- Closes the open end of a vacuum valve's housing and carries the valve's drive.
- Datum: centre of the mouth, which is 22 × 128 mm inside. Its end face has walls 3 mm thick on the long sides and 6 mm rails at the ends.
- Seal: soft copper sheet, 0.5 mm, which needs 200 N per mm of line.
- M8 threads at ±21.5 mm across and 0, ±48, ±64 mm along, right through flanges 11.6 mm thick, for screws that pull with 12.5 kN each. Dowels of 4 mm stand at (-24, 24) and (24, -30).
- Outside: a neck 27 mm wide, centred 8.5 mm up, with a 24 × 60 mm spigot 2 mm long. Links 12.3 mm wide, on a 17 mm pin, pass through on its axis.
- Inside: a lever bracket with a 12.3 × 13 mm foot, centred 27.5 mm up.
- A cylinder base 20.8 mm above the outer face covers four of the screws.
- Baked at 200 °C, and at 250 °C with the valve open; 1,000 a year.

Four screws must slip in under the cylinder base, through a gap of 20.8 mm. Through a full 12 mm plate they would be too long, so the heads sink 8.7 mm into 14 mm counterbores. An M8 × 12 screw is then 20 mm long with its head, and it fits. The 3.3 mm left under each head sees 12,500 / (π × 13 × 3.3) = 93 MPa in shear at 12.5 kN.

The seal is a ridge 0.6 mm wide and 0.2 mm high on a 25 × 136 mm line, which lies over the housing's walls and rails. Its 315 mm need 63 kN, half of what ten screws give.

Pockets 2 mm deep place the neck for welding, and the bracket across only. The bracket's pocket is 19 mm long, so its round corners clear the square foot. The upper corners stop the foot after √(3² - 2.98²) = 0.35 mm, but the opening for the links leaves the lower ones a catch of only 0.03 mm, so a jig must hold it 27.5 mm up while it is welded. A 20 × 24 mm opening passes the links.

It is milled from 304 plate, 70 × 145 mm. The ridge is finished after welding, which would distort it.

CAD program (build123d, mm):

```python
"""Bonnet. z = 0 is its inner face, which lies on the copper; z points out of the housing, y up."""

from build123d import *

CLEAR = {2: 2.4, 3: 3.4, 4: 4.5, 6: 6.6, 8: 9}
PLAY = 0.04
PLATE_T, BONNET_W, BONNET_H, BONNET_BEVEL = 12, 70, 145, 1
LAND, LAND_W, LAND_H = (25, 136, 4), 0.6, 0.2  # ridge on the bonnet; 200 N a mm sink it into the copper, until the faces bear
BONNET_SCREWS = [(y, z) for y in (-21.5, 21.5) for z in (-64, -48, 0, 48, 64)]
HEAD_SEAT_D, HEAD_SEAT_DEPTH = 14, 8.7  # the four screws under the cylinder base take a short bit in a flat torque wrench
DOWEL = 4
DOWEL_DEPTH = 6
DOWELS = [(-24, 24), (24, -30)]
NECK_SPIGOT, LET_IN = (24, 60, 5), 2  # neck and lever bracket are let into the bonnet
DRIVE_Z = 8.5
CAVITY = (20, 24, 4.5)
PIVOT = (211, 27.5)
EYE_R = 6.5
LEVER_T = 6
LINK_T = 3
SIDE_PLAY = 0.15
LINK_Y = LEVER_T / 2 + SIDE_PLAY
CUT = Mode.SUBTRACT


def disc(d, z0, z1, mode=Mode.ADD):
    with Locations((0, 0, (z0 + z1) / 2)):
        Cylinder(d / 2, abs(z1 - z0), mode=mode)


def bonnet_outline():
    with BuildSketch() as s:
        Rectangle(BONNET_W, BONNET_H)
        chamfer(s.vertices(), BONNET_BEVEL)
    return s.sketch


def grown(size, amount):
    """A rounded rectangle of (width, height, corner), so much larger all round."""
    with BuildSketch() as s:
        RectangleRounded(*size)
        offset(amount=amount)
    return s.sketch


def bracket_seat():
    with BuildSketch() as s:
        with Locations((0, PIVOT[1])):
            RectangleRounded(2 * (LINK_Y + LINK_T) + PLAY, 2 * (EYE_R + 3), 3)
    return s.sketch


with BuildPart() as p:
    extrude(bonnet_outline(), PLATE_T)
    extrude(grown(LAND, LAND_W / 2) - grown(LAND, -LAND_W / 2), -LAND_H)
    extrude(bracket_seat(), LET_IN, mode=CUT)
    for size, depth in ((NECK_SPIGOT, LET_IN), (CAVITY, PLATE_T)):
        with BuildSketch(Plane((0, DRIVE_Z, PLATE_T))):
            RectangleRounded(*size)
        extrude(amount=-depth, mode=CUT)
    with Locations([(y, z, PLATE_T) for y, z in BONNET_SCREWS]):
        CounterBoreHole(CLEAR[8] / 2, HEAD_SEAT_D / 2, HEAD_SEAT_DEPTH)
    with Locations(DOWELS):
        disc(DOWEL + 0.2, 0, DOWEL_DEPTH, CUT)

result = p.part
```
